An oil tank on a machine tool needs a screw cap that is opened with oily fingers and lets air in as the oil is used.

Take the neck's top face as datum. The neck has an M48x2 external thread running 9 mm down from there, with a 1 mm chamfer at the top and a 38 mm bore. The lid's surface lies 13 mm below the datum.

A rubber disc, 47 mm across and 1.5 mm thick, seals on the neck's end face and is squeezed to 1.2 mm. It has one 3 mm air hole, 14 mm off centre. The disc must come away with the cap and not drop into the tank. Chips and coolant splash must have no straight way in. The cap is tightened by hand only. Quantity: 10,000 a year.

Polypropylene suits a moulded thread and a cap that has to give a little as it leaves the tool. Behind the thread is a recess 47.5 mm across and 1.7 mm deep. The thread's crests measure about 45.8 mm, so the 47 mm disc is pushed past them once and then stays in the cap. The threaded core unscrews, and the shallow recess strips off it.

The disc is pressed by a flat ring from 40 mm outwards. Inside that ring the cap is hollow, under a domed top 2.5 mm thick. A 1.5 mm vent pierces the centre; the disc's hole is 14 mm aside, so air turns a corner and splash meets rubber.

The skirt is 9 mm deep, which keeps it about 5 mm off the lid. It flares from 52 to 58 mm, and 28 rounded ribs give oily fingers a hold.

CAD program (build123d, mm):

```python
"""Filler cap, Z up. z = 0 is the flat ring that presses the disc, 1.2 mm above the neck's top face when tightened."""

from math import atan2, degrees
from build123d import *

NECK = 48
NECK_BORE = 40  # at its lower end; it narrows to 38 at the neck's top face
CAP_RECESS_D, CAP_RECESS = 47.5, 1.7  # the gasket's room behind the thread
CAP_D, CAP_FOOT_D, CAP_SKIRT, CAP_RIM = 58, 52, 9, 3.5
CAP_RIBS, RIB_W = 28, 1.8
CAP_CROWN, CAP_T, VENT = 7, 2.5, 1.5
BELOW = (Align.CENTER, Align.CENTER, Align.MAX)

foot, rim, seat = CAP_FOOT_D / 2, CAP_D / 2, NECK_BORE / 2
with BuildPart() as rib:
    with Locations((0, 0, RIB_W / 2 - 0.3)):
        Cylinder(RIB_W / 2, CAP_SKIRT, align=BELOW)
    fillet(rib.edges().group_by(Axis.Z)[-1], RIB_W / 2 - 0.2)
with BuildPart() as cap:
    with BuildSketch(Plane.XZ) as section:
        with BuildLine():
            skirt = Polyline((seat - 0.3, CAP_T + 0.3), (seat, 0), (CAP_RECESS_D / 2, 0), (CAP_RECESS_D / 2, -CAP_RECESS),
                             (NECK / 2, -CAP_RECESS), (NECK / 2, -CAP_SKIRT), (foot, -CAP_SKIRT), (rim, 0), (rim - 0.1, CAP_RIM))
            TangentArc((0, CAP_CROWN), skirt @ 1, tangent=(1, 0))
            Line((0, CAP_CROWN), (0, CAP_CROWN - CAP_T))
            TangentArc((0, CAP_CROWN - CAP_T), skirt @ 0, tangent=(1, 0))
        make_face()
        fillet(section.vertices().sort_by_distance(skirt @ 1)[0], 1)
    revolve(axis=Axis.Z)
    flare = degrees(atan2(rim - foot, CAP_SKIRT))
    with PolarLocations(rim - 0.15, CAP_RIBS, start_angle=180 / CAP_RIBS):
        add(rib.part, rotation=(0, flare, 180))
    Hole(VENT / 2)

result = cap.part
```
